Under the cloth on the back of the hand, this part takes the stitches of an actuator's rear block and keeps the block from tipping. The block stands on 2 mm cloth, is 19 mm long, and is sewn through four holes of 1.5 mm, 4.75 mm before and behind its middle and 3 mm to each side. Air pushes it backward with 15.4 N, 12 mm above the cloth, which makes 0.19 N m. Behind the block, on four of the five digits, the cloth is a tongue 13 mm wide, which ends 25 mm behind the block's middle and is tacked down at its end. From 9.5 mm ahead of the middle the cloth must bend freely over the knuckle. Below lies the glove's soft back, which ends 3 mm behind the block's middle on the middle finger, and 3.5 to 7.5 mm ahead of it on the other three; ahead of that edge, and everywhere on the thumb, lies bare skin. Each glove has five, so 100,000 are made a year.

The thrust tips the block backward, so the plate reaches further to the rear: 17 mm behind the block's middle, but only 8 mm ahead, which stays clear of the bending cloth. Taken at the rear edge, 0.19 N m is 185 / 17 = 11 N on the hand; the block alone, 9.5 mm long to the rear, would press with 19 N.

It is 11 mm wide, so it hides under the 13 mm tongue and leaves the tongue's end free for tacking.

Acetal is tough and smooth in a thin section, and a flat plate of 1.2 mm moulds without slides. Four 1.5 mm holes repeat the block's pattern, so one pass of the button sewer goes through block, cloth and plate. The corners have a 4.5 mm radius and the lower edge is rounded by 0.8 mm, since it lies on skin: all of it on the thumb, and its front end on the fingers.

The model, in FreeCAD:

```python
"""Base backing."""

import FreeCAD as App
import Part
from FreeCAD import Vector

NECK_D = 10
TUBE_D = 6
LONG_ANCHOR, SHORT_ANCHOR = 19, 11
NECK_GRIP, TUBE_GRIP = NECK_D, TUBE_D
ANCHORS = {"Base": (LONG_ANCHOR, TUBE_GRIP, NECK_GRIP), "Link": (LONG_ANCHOR, NECK_GRIP, NECK_GRIP),
           "Short": (SHORT_ANCHOR, NECK_GRIP, NECK_GRIP), "Tip": (SHORT_ANCHOR, NECK_GRIP, 0)}  # length, rear and front opening
SEW_HOLE, SEW_PITCH = 1.5, 6  # four to a seat, for a button sewer whose clamp holds the seat by its sides
BACKINGS, BACKING_T = {"Base": (17, 8, 11), "Tip": (8.5, 7.5, 13)}, 1.2


def make_backing(kind):
    """Lies under an end anchor's cloth, on z = 0 and below: it takes the stitches, and spreads the anchor's pitching along the hand or the nail"""
    rear, front, width = BACKINGS[kind]
    backing = Part.makeBox(rear + front, width, BACKING_T, Vector(-rear, -width / 2, -BACKING_T))
    corners = [e for e in backing.Edges if abs(e.CenterOfMass.z + BACKING_T / 2) < 0.01]
    backing = backing.makeFillet(width / 2 - 1, corners)
    bottom = [e for e in backing.Edges if e.CenterOfMass.z < -BACKING_T + 0.01]
    backing = backing.makeFillet(BACKING_T - 0.4, bottom)
    pitch = ANCHORS[kind][0] / 2
    holes = [Part.makeCylinder(SEW_HOLE / 2, BACKING_T + 2, Vector(x, y, -BACKING_T - 1))
             for x in (-pitch / 2, pitch / 2) for y in (-SEW_PITCH / 2, SEW_PITCH / 2)]
    return backing.cut(holes)


result = make_backing('Base')
Part.show(result)
```
